An optical encoder is built and calibrated on this part, then screwed to a motor. Tightening must not disturb it. Datum: axis at the motor's rear face, z toward the motor; angles from +x toward +y.

- Motor: register 71.96 mm across, end face z = -3, 72 x 1.5 O-ring round it. M4 threads on a 60 mm circle at 90°, 210°, 330°; 3 mm dowel at 240°.
- Spindle: two 19 mm bearings, from z = -5 to -16.5, free of play when warm.
- Code disc: 50 mm across, front at z = -19. Lamp: 6 mm across, back at z = -11.5, at (21, 0).
- Board: 67 mm across, front at z = -23. M3 screws on a 59 mm circle at 30°, 150°, 270°; two 3 mm dowels at 180° and 300°.
- Cover: rim z = -7.5, bore 75 mm, sealed by a second 72 x 1.5 O-ring, M3 screws at (29, 36) and every quarter turn.
- IP67; 20,000 a year.

Seating on two levels at once would let the screws bend a calibrated encoder. This base touches only the register's end face, directly under its three screws. Its rim is cut back 0.2 mm, and the O-ring seals the gap in a space 1.2 mm high.

It has posts, a boss and a lamp pedestal on one floor, which suits a die casting in A380. The fits are turned from both sides.

The bearing bore is 19.02 mm, leaving a thin film for glue. The rings are glued as their preload has set them, so the warm aluminium leaves no play. A 17 mm hole forms the front shoulder.

Five posts end in one machined plane for the board: three are tapped M3 and two hold dowels. The lamp sits 1.5 mm deep in its pedestal. A 74.96 mm spigot, 5 mm long with an O-ring groove, centres the cover, whose M3 threads lie outside both seals.

The model, in CadQuery:

```python
"""Encoder base."""

import math
import cadquery as cq

FLANGE = 130
FRONT_L = 17.5
FRAME_L = 68
REAR_L = 27
BASE_L = 7.5
FRAME_Z = -FRONT_L
REAR_Z = FRAME_Z - FRAME_L
BASE_Z = REAR_Z - REAR_L
DOWEL_D = 3
DOWEL_DEPTH = 5
DOWEL_PRESS, DOWEL_SLIP_D = 0.01, 3.1  # each pin is tight in one piece and free in the other
STOCK = 0.6
DRAFT = 1
CORE_DRAFT = 3
CAST_R = 1
LEAD_IN, SLIP = 0.5, 0.04
GLAND_DEPTH = 1.2
GLAND_W = 2
PITCH = {2.5: 0.45, 3: 0.5, 4: 0.7, 5: 0.8}
CLEAR = {2.5: 2.9, 3: 3.4, 4: 4.5, 5: 5.5}
DRILL_POINT, MOUTH = 140, 0.3
POST_TAP = (3, 7.5, 9)
SPINDLE_WAVE = (18.6, 15.4, 0.2, 3, 1.5, 2.4, 12)
FOOT = 82
FOOT_CORNER = ((41, 25), (36, 36), (31, 41))
CUP_SCREW_AT = (29, 36)
REGISTER_D, REGISTER_H, CUP_BORE, CUP_SPIGOT_L, CUP_SPIGOT_ID, BASE_HOLE_D = 72, 3, 75, 5, 69, 17
BASE_PCD, BASE_DOWEL_ANGLE = 60, 240
BASE_RELIEF = 0.2  # the base seats only on the register's face, under its screws, and its rim stands off by this
SPINDLE_BEARING = (10, 19, 5, 12.9)
SPINDLE_Z = -117.5
SPINDLE_GLUE = 0.02
SPINDLE_BOSS_D = 25
SPINDLE_L = 2 * SPINDLE_BEARING[2] + SPINDLE_WAVE[4]
HUB_COLLAR_L = 0.5
HUB_FLANGE_T = 2
DISC_T = 1
TRACK_R = 21
DISC_Z = SPINDLE_Z - SPINDLE_L - HUB_COLLAR_L - HUB_FLANGE_T
ARRAY_H = 2.2
ARRAY_GAP = 0.8
BOARD_Z = DISC_Z - DISC_T - ARRAY_GAP - ARRAY_H
POST_PCD, POST_D, BOARD_DOWEL_ANGLES = 59, 6.5, (180, 300)
LAMP_D, LAMP_H, LAMP_SEAT, LAMP_GAP, LAMP_BOSS_D = 6, 6.5, 1.5, 1, 9
LAMP_Z = DISC_Z + LAMP_GAP + LAMP_H


def spun(point, angle):
    (x, y), a = point, math.radians(angle)
    return (x * math.cos(a) - y * math.sin(a), x * math.sin(a) + y * math.cos(a))


def ring_of(point, count, start=0):
    return [spun(point, start + 360 * k / count) for k in range(count)]


def slope(angle):
    return math.tan(math.radians(angle))


BASE_SCREWS = ring_of((BASE_PCD / 2, 0), 3, 90)
BASE_DOWEL_AT = spun((BASE_PCD / 2, 0), BASE_DOWEL_ANGLE)
POSTS = ring_of((POST_PCD / 2, 0), 3, 30)
DOWEL_POSTS = [spun((POST_PCD / 2, 0), angle) for angle in BOARD_DOWEL_ANGLES]
CUP_SCREWS = ring_of(CUP_SCREW_AT, 4)


def facing_back(z):
    return cq.Plane(origin=(0, 0, z), xDir=(1, 0, 0), normal=(0, 0, -1))


def placed(tool, points, z=0):
    """Copies of a solid at each of the points, at height z."""
    shape = tool.val()
    return cq.Workplane("XY", origin=(0, 0, z)).pushPoints(points).eachpoint(lambda loc: shape.moved(loc))


def section(points):
    """A closed outline of (radius, z) or (radius, z, corner radius), to revolve."""
    outline = [p[:2] for p in points]
    sketch = cq.Sketch().polygon([*outline, outline[0]])
    for r, z, radius in (p for p in points if len(p) > 2):
        sketch = sketch.reset().vertices(cq.selectors.NearestToPointSelector((r, z, 0))).fillet(radius)
    return cq.Workplane("XZ").placeSketch(sketch.reset())


def outside_of(contour, clear):
    """What the lathe takes off round a contour that starts on the end face and runs back and outward."""
    (r0, z0), (_, z1) = contour[0], contour[-1]
    past = z0 + math.copysign(clear, z0 - z1)
    return section([(r0, past), *contour, (FLANGE, z1), (FLANGE, past)])


def inside_of(contour):
    """What the lathe takes out of a bore whose contour starts at the mouth."""
    return section([(0, contour[0][1]), *contour, (0, contour[-1][1])])


def gland(d, z0, z1):
    """An O-ring's groove in a spigot of diameter d."""
    floor, mouth = d / 2 - GLAND_DEPTH, d / 2 + LEAD_IN
    return section([(floor, z0), (mouth, z0), (mouth, z1), (floor, z1)])


def drafted(d, tip, root, draft=CORE_DRAFT, radius=0, blend=0):
    """A cast boss or core pin: diameter d at z = tip, growing toward z = root, with a radius at the tip and a blend into the face at its root."""
    wide, sunk = d / 2 + abs(root - tip) * slope(draft), root + math.copysign(0.2, root - tip)
    foot = [(wide, root, blend), (wide + blend, root), (wide + blend, sunk), (0, sunk)] if blend else [(wide, root), (0, root)]
    return section([(0, tip), (d / 2, tip, radius) if radius else (d / 2, tip), *foot]).revolve()


def hole(d, depth, thread=None, flat=False):
    """A drilled hole from z = 0 up, with a chamfered mouth; thread: (diameter, depth) at its mouth; flat: without the drill's point."""
    wide, deep = thread or (d, None)
    steps = [(wide / 2, deep), (d / 2, deep)] if thread and deep < depth else []
    bottom = d / 2 if steps else wide / 2
    point = 0 if flat else d / 2 / slope(DRILL_POINT / 2)
    return section([(0, 0), (wide / 2 + MOUTH, 0), (wide / 2, MOUTH), *steps, (bottom, depth), (0, depth + point)]).revolve()


def tapped(size, deep, drilled):
    return hole(size - PITCH[size], drilled, (size, deep))


def dowel_hole(tight):
    return hole(DOWEL_D - DOWEL_PRESS if tight else DOWEL_SLIP_D, DOWEL_DEPTH)


def foot_outline():
    """The encoder's foot: a square whose corners are cut round the four screws."""
    corners = [spun(p, 90 * k) for k in range(4) for p in FOOT_CORNER]
    points = [(x, -y) for x, y in corners][::-1]
    return cq.Sketch().polygon([*points, points[0]]).vertices().fillet(2).reset()


CUP_SPIGOT_D = CUP_BORE - SLIP
POST_Z, LAMP_SEAT_Z, SPINDLE_SEAT_Z = BOARD_Z - BASE_Z, LAMP_Z - BASE_Z, SPINDLE_Z - BASE_Z
SPINDLE_SEAT_D, SPINDLE_BOSS_Z = SPINDLE_BEARING[1] + SPINDLE_GLUE, SPINDLE_SEAT_Z - SPINDLE_L
SPINDLE_BORES = [(SPINDLE_SEAT_D / 2 + LEAD_IN, SPINDLE_BOSS_Z), (SPINDLE_SEAT_D / 2, SPINDLE_BOSS_Z + LEAD_IN), (SPINDLE_SEAT_D / 2, SPINDLE_SEAT_Z),
                 (BASE_HOLE_D / 2, SPINDLE_SEAT_Z), (BASE_HOLE_D / 2, LEAD_IN - REGISTER_H)]
BASE_RECESS = [(REGISTER_D / 2 + GLAND_W, -BASE_RELIEF), (REGISTER_D / 2 + GLAND_W, -GLAND_DEPTH), (REGISTER_D / 2 + MOUTH, -GLAND_DEPTH), (REGISTER_D / 2, -GLAND_DEPTH - MOUTH),
               (REGISTER_D / 2, -REGISTER_H), (BASE_HOLE_D / 2 - 1.5, -REGISTER_H)]
BASE_SPIGOT = [(CUP_SPIGOT_D / 2 - LEAD_IN, -BASE_L - CUP_SPIGOT_L), (CUP_SPIGOT_D / 2, -BASE_L - CUP_SPIGOT_L + 1), (CUP_SPIGOT_D / 2, -BASE_L), (FOOT / 2 + 12, -BASE_L)]
BASE_GLAND = (-BASE_L - 1, -BASE_L - 1 - GLAND_W)


def lamp_core():
    """The pin that hollows the lamp's pedestal from the front."""
    return drafted(LAMP_D - 2, LAMP_SEAT_Z + 2, 0, radius=CAST_R).translate((TRACK_R, 0, 0))


def cast_encoder_base():
    """As it leaves the die, which parts at the face toward the motor."""
    return (
        cq.Workplane(facing_back(STOCK))
        .placeSketch(foot_outline())
        .extrude(BASE_L + 2 * STOCK, taper=DRAFT)
        .union(drafted(CUP_BORE + 2 * STOCK, -BASE_L - CUP_SPIGOT_L, -BASE_L - STOCK, 2, blend=CAST_R))
        # spigot, floor, the board's five posts, the lamp's pedestal and the bearings' boss
        .cut(drafted(CUP_SPIGOT_ID, -BASE_L, -BASE_L - CUP_SPIGOT_L - 1, 4, radius=0.8))
        .union(placed(drafted(POST_D - 0.6, POST_Z - STOCK, -BASE_L, 2), POSTS + DOWEL_POSTS))
        .union(drafted(LAMP_BOSS_D, LAMP_SEAT_Z - LAMP_SEAT, -BASE_L, 2, blend=CAST_R).translate((TRACK_R, 0, 0)))
        .union(drafted(SPINDLE_BOSS_D, SPINDLE_BOSS_Z, -BASE_L, 2, radius=0.5, blend=CAST_R))
        .cut(drafted(REGISTER_D - 3 * STOCK, -REGISTER_H + STOCK, 1, 5, CAST_R))
        .cut(drafted(SPINDLE_BEARING[1] - 2.7 * STOCK, SPINDLE_SEAT_Z - STOCK, SPINDLE_BOSS_Z - 1, 2.5, radius=0.5))
        .cut(drafted(BASE_HOLE_D - 2.5 * STOCK, 0, SPINDLE_SEAT_Z - 1))
        .cut(lamp_core())
    )


faced = cq.Workplane("XY", origin=(0, 0, POST_Z)).rect(FLANGE, FLANGE).extrude(-BASE_RELIEF - POST_Z)
screw_holes = cq.Workplane("XY").pushPoints(BASE_SCREWS).circle(CLEAR[4] / 2).extrude(-BASE_L)
dowel_slip = cq.Workplane("XY").pushPoints([BASE_DOWEL_AT]).circle(DOWEL_SLIP_D / 2).extrude(-BASE_L)
lamp_seat = cq.Workplane("XY", origin=(TRACK_R, 0, LAMP_SEAT_Z - LAMP_SEAT)).circle(LAMP_D / 2).extrude(LAMP_SEAT, both=True)

result = (
    cast_encoder_base()
    .intersect(faced)
    .cut(inside_of(BASE_RECESS).revolve())
    .cut(inside_of(SPINDLE_BORES).revolve())
    .cut(outside_of(BASE_SPIGOT, 1).revolve())
    .cut(gland(CUP_SPIGOT_D, *BASE_GLAND).revolve())
    .cut(screw_holes)
    .cut(dowel_slip)
    .cut(placed(hole(3, BASE_L, flat=True), CUP_SCREWS, -BASE_L))
    .cut(placed(tapped(*POST_TAP), POSTS, POST_Z))
    .cut(placed(dowel_hole(tight=True), DOWEL_POSTS, POST_Z))
    .cut(lamp_seat)
)
```
